In a servo motor the protective earth arrives at one pin of the power socket. It must reach the iron core and a post that leads to the housing. This part makes that link on top of a circuit board.

Positions from the motor's axis, on the board's face:
- Earth pin, 1 mm, at (-7.1, 39.9); it stands 0.8 mm above the board.
- Core pin, 1.75 mm, at (-2.2, 36.6).
- Post's 2.3 mm stub at (0, 30.5), under a 5 mm shoulder that rests on this part.
- All three are soldered.
- Live pins of 1 mm stand at (-10.3, 39.9) and (-5.7, 34.7). Keep 1 mm clear of them.
- The path must have at least the copper section of a phase wire, 0.71 mm², at every point.
- Afterwards everything is moulded in resin.
- Quantity: 60,000 a year.

A flat link between three points in one plane is a blanked part, and copper gives little resistance and solders well once tinned.

The thickness comes from the earth pin, which stands only 0.8 mm above the board. At 0.6 mm the strap still leaves 0.2 mm of pin for the solder. The strip is 2.2 mm wide, so 1.3 mm².

The holes are the weak places, so the strip widens into eyes there. The earth pin's eye is 2.6 mm round a 1.1 mm hole, the core pin's 3.4 mm round 1.9 mm. Both leave 1.5 x 0.6 = 0.9 mm² beside the hole, above the 0.71 mm² asked. At the post the eye is 5.6 mm across, so the post's whole 5 mm shoulder lands on copper. The edges stay 1.4 mm or more from both live pins.

CAD program (CadQuery, mm):

```python
"""Earth strap."""

import math

import cadquery as cq

PIN_D = 1
STUD_DRILL = 2.5
STRAP_T, STRAP_W, STRAP_KNEE = 0.6, 2.2, (-4.8, 37.9)  # 1.3 mm2 of copper from the earth pin to core and frame
POST_AT = (0, 30.5)
CORE_PIN_AT = (-2.2, 36.6)
CORE_PIN_DRILL = 1.9
POWER_AT = (-11.9, 43.5, 69.9)  # middle of the power socket's face
POWER_PITCH = 3.2
POWER_PIN_DOWN = 3.6
POWER_PINS = [POWER_PITCH * (1.5 - k) for k in range(4)]  # earth, U, V, W
RING_POWER_PINS = [(POWER_AT[0] + y, POWER_AT[1] - POWER_PIN_DOWN) for y in POWER_PINS]
STRAP_PATH = [RING_POWER_PINS[0], STRAP_KNEE, CORE_PIN_AT, POST_AT]
STRAP_EYES = [(RING_POWER_PINS[0], PIN_D + 0.1, 2.6), (CORE_PIN_AT, CORE_PIN_DRILL, 3.4), (POST_AT, STUD_DRILL, 5.6)]  # place, hole, outside


def make_earth_strap():
    """Lies on the board, threaded on the socket's earth pin, the core's pin and the post."""
    strap = cq.Workplane("XY")
    for a, b in zip(STRAP_PATH, STRAP_PATH[1:]):
        middle = ((a[0] + b[0]) / 2, (a[1] + b[1]) / 2)
        angle = math.degrees(math.atan2(b[1] - a[1], b[0] - a[0]))
        strap = strap.pushPoints([middle]).slot2D(math.dist(a, b) + STRAP_W, STRAP_W, angle).extrude(STRAP_T)
    for place, _, outside in STRAP_EYES:
        strap = strap.pushPoints([place]).circle(outside / 2).extrude(STRAP_T)
    for place, hole, _ in STRAP_EYES:
        strap = strap.pushPoints([place]).circle(hole / 2).cutThruAll()
    return strap


result = make_earth_strap()
```
